Players pull a cornet's slides by small grips soldered to them. One design should serve four places on each instrument.

- Three sit on the back of tight bends: 12.7 mm tube, whose outside curves at 15.85 mm radius.
- The fourth sits on a straight tube, 13.5 mm across. It also acts as a stop: a fixed pin hits it sideways with up to 50 N, 3.25 mm above the tube's surface.
- Wet fingertips must get a hold behind it.
- It should stand no more than 8 mm high, so that it doesn't catch on clothing.
- All four are soft-soldered in place.
- 4,000 a year.

The stop is the hard case, so the foot is made for the straight tube: hollowed to 13.5 mm and 5.5 mm across. A 50 N hit at 3.25 mm gives 163 Nmm, or 163 / 16.3 = 10 MPa at the edge of the solder, acceptable for a brief knock. On the bends the same foot touches in the middle and leaves up to 0.25 mm at front and back, which solder fills. That is the price of one part for four places.

Above the foot the knob narrows to a 4 mm neck and widens again to a 5.5 mm head, so a fingertip gets 0.75 mm to pull against. It stands 5.5 mm high, with a rounded top edge. It is turned from free-cutting brass bar, then the foot is hollowed, and it is silver plated.

The model, in FreeCAD:

```python
"""Knob."""

import FreeCAD as App
import Part
from FreeCAD import Vector
from math import sqrt

OUTER_D = 13.5
FOOT_L = 20
KNOB_D, KNOB_NECK, KNOB_H = 5.5, 4, 5.5


def turned(*outline):
    """An outline of (diameter, z) or (diameter, z, corner radius), revolved about Z."""
    points = [Vector(d / 2, 0, z) for d, z, *_ in outline]
    profile = Part.Face(Part.makePolygon(points + points[:1]))
    part = profile.revolve(Vector(0, 0, 0), Vector(0, 0, 1), 360)
    for _, z, radius in [corner for corner in outline if len(corner) == 3]:
        edge = min(part.Edges, key=lambda e: e.CenterOfMass.distanceToPoint(Vector(0, 0, z)))
        part = part.makeFillet(radius, [edge])
    return part


def under(d):
    """The tube along X that a foot is hollowed for, its top at z = 0."""
    tube = Part.makeCylinder(d / 2, 2 * FOOT_L)
    tube.Placement = App.Placement(Vector(-FOOT_L, 0, -d / 2), App.Rotation(Vector(0, 1, 0), 90))
    return tube


def sag(d, foot):
    return d / 2 - sqrt(d * d - foot * foot) / 2


def foot(d, top, tube):
    """The start of an outline that stands on a tube at z = 0: a flange d across that narrows to top."""
    return [(0, -sag(tube, d) - 0.3), (d, -sag(tube, d) - 0.3), (d, 0.5), (top, 0.5 + (d - top) / 2, 0.5)]


def knob_blank():
    return turned(*foot(KNOB_D, KNOB_NECK, OUTER_D), (KNOB_NECK, 2), (KNOB_D, 2.75), (KNOB_D, KNOB_H, 0.8), (0, KNOB_H))


result = knob_blank().cut(under(OUTER_D))
Part.show(result)
```
